Plastic dust and fibres fall on the rail of a small linear guide. At each end of its carriage a wiper must push them ahead of it.

Sizes from the rail's mid-plane and the bed:

- Rail: 9 mm wide, 6.5 high, 0.3 mm edge chamfers. Ball grooves of about 1 mm radius are centred 4.85 mm out, 4.5 up; a slot 0.7 mm wide in each root reaches in to 3.35 mm.
- The wiper is built on a 0.3 mm steel plate, which lies on the end cap. Screw heads, 2.8 mm across and 0.8 high, bear on the plate 5.2 mm out, 8.2 up, and must not stand out.
- Cap pips, 1.2 mm across and 0.4 high, pass through the plate 8 mm out, 6.2 up.
- A grease needle enters at the middle, 8.5 up.
- Stay within the carriage: 20 mm wide, 2 to 10 mm up.
- Drag of both wipers together: at most 0.3 N. Grease, 80 °C, 2 m/s.
- 200,000 a year.

Drag rules the lip. A solid rubber edge pressed on the rail would be stiff, so the lip is only 0.25 mm thick and stands free: a recess 0.65 mm wide runs round the rail, and the lip rises in it from 0.8 to 1.4 mm, slanting onto the rail. Its edge is drawn 0.06 mm into the rail's top, sides and grooves. I estimate 0.2 N for the pair, still to be tested.

The slots are too narrow for a bending lip. Small tongues fill them instead, with 0.1 mm of clearance.

NBR stands grease and 80 °C. It is pressed and cured onto the plate, which must first be coated with a bonding agent: the rubber covers only the plate's front and edges, so the bond alone holds it. The body is 1.2 mm thick, which covers plate and screw heads, 1.1 mm together. Screw seats are 3.1 mm wide. The grease hole is a funnel from 2.8 to 1.2 mm that guides the needle. Blind holes behind the plate take the pips' tips.

CAD program (CadQuery, mm):

```python
"""Wiper, drawn face up: X runs across from the rail's mid-plane, Y is the height above the bed, Z leads away from the end cap's face."""

import math

import cadquery as cq

rail_w = 9
rail_h = 6.5
edge = 0.3  # chamfer on the rail's long edges
slot_w, slot_x = 0.7, 3.35  # slot in the root of each ball groove, and its floor
ball_d = 2
ball_x, ball_z = 4.85, 4.5  # centres of the loaded balls
top_z = 10
under_z = 2
band_depth = 0.3
screw_x, screw_z = 5.2, 8.2
cap_w = 19.6
cap_top, cap_under = top_z - band_depth, under_z
cap_gap, cap_roof_r = 0.2, 0.6  # round the rail
pip_x = 8
pip_z = 6.2
pip_hole_d, pip_hole_depth = 1.25, 0.5
port_z = 8.5
wiper_t, wiper_corner = 1.2, 0.9
steel_t, steel_inset = 0.3, 0.2
lip_t, lip_proud = 0.25, 0.2  # a thin lip that slants outward onto the rail
lip_root, lip_relief = 0.8, 0.65  # it stands free from this height, in a recess that reaches this far from the rail
lip_press = 0.06  # its edge is drawn this far into the rail
tongue_gap = 0.1  # its tongues clear the rail's slots
seat_d = 3.1  # the screw seats nick the top edge
funnel_d, funnel_mouth_d = 1.2, 2.8
lip_top = wiper_t + lip_proud
SIDES = (1, -1)
screw_places = [(side * screw_x, screw_z) for side in SIDES]
pip_places = [(side * pip_x, pip_z) for side in SIDES]


def end_outline(corner):
    x, low = cap_w / 2, corner / 2
    return (
        cq.Workplane("XY")
        .polyline(
            [
                (low - x, cap_under),
                (x - low, cap_under),
                (x, cap_under + low),
                (x, cap_top - corner),
                (x - corner, cap_top),
                (corner - x, cap_top),
                (-x, cap_top - corner),
                (-x, cap_under + low),
            ]
        )
        .close()
    )


def rail_opening(gap, roof_r):
    return cq.Sketch().rect(rail_w + 2 * gap, 2 * (rail_h + gap)).vertices().fillet(roof_r)


def steel_plate():
    """The steel plate in a wiper."""
    opening = rail_opening(cap_gap + steel_inset, cap_roof_r + steel_inset)
    return (
        end_outline(wiper_corner)
        .offset2D(-steel_inset)
        .extrude(steel_t)
        .cut(cq.Workplane("XY").placeSketch(opening).extrude(steel_t))
        .edges("|Z")
        .edges("<Y")
        .fillet(steel_inset)
    )


def lip_line(gap, height):
    """The rail's top, sides and raceways, moved out by gap, at this height in the wiper."""
    x, top = rail_w / 2 + gap, rail_h + gap
    corner = edge + gap
    r = ball_d / 2 - gap
    half = math.sqrt(r**2 - (x - ball_x) ** 2)  # half the raceway's mouth
    return (
        cq.Workplane("XY", origin=(0, 0, height))
        .moveTo(-x, 0)
        .lineTo(x, 0)
        .lineTo(x, ball_z - half)
        .threePointArc((ball_x - r, ball_z), (x, ball_z + half))
        .lineTo(x, top - corner)
        .lineTo(x - corner, top)
        .lineTo(corner - x, top)
        .lineTo(-x, top - corner)
        .lineTo(-x, ball_z + half)
        .threePointArc((r - ball_x, ball_z), (-x, ball_z - half))
        .close()
        .val()
    )


def behind_lip():
    """The wiper's opening, which narrows to the lip's edge."""
    return cq.Solid.makeLoft(
        [lip_line(cap_gap, 0), lip_line(cap_gap, lip_root), lip_line(-lip_press, lip_top)], True
    )


# recess round the lip
recess = (
    cq.Workplane("XY", origin=(0, 0, lip_root))
    .placeSketch(rail_opening(lip_relief, lip_relief))
    .extrude(wiper_t)
)
seats = cq.Workplane("XY").pushPoints(screw_places).circle(seat_d / 2).extrude(wiper_t)
funnel = cq.Solid.makeCone(
    funnel_d / 2, funnel_mouth_d / 2, wiper_t - steel_t, cq.Vector(0, port_z, steel_t), cq.Vector(0, 0, 1)
)
pip_holes = cq.Workplane("XY").pushPoints(pip_places).circle(pip_hole_d / 2).extrude(pip_hole_depth)
lip = cq.Solid.makeLoft([lip_line(cap_gap + lip_t, lip_root), lip_line(lip_t - lip_press, lip_top)])
tongues = (
    cq.Workplane("XY", origin=(0, 0, lip_top))
    .pushPoints([(side * (slot_x + slot_w / 2), ball_z) for side in SIDES])
    .circle(slot_w / 2 - tongue_gap)
    .extrude(-lip_t)
)

wiper = (
    end_outline(wiper_corner)
    .extrude(wiper_t)
    .cut(steel_plate())
    .cut(recess)
    .cut(seats)
    .cut(cq.Workplane(obj=funnel))
    .cut(pip_holes)
    .union(cq.Workplane(obj=lip))
    .cut(cq.Workplane(obj=behind_lip()))
    .union(tongues)
    .intersect(end_outline(wiper_corner).extrude(lip_top))
)

result = wiper
```
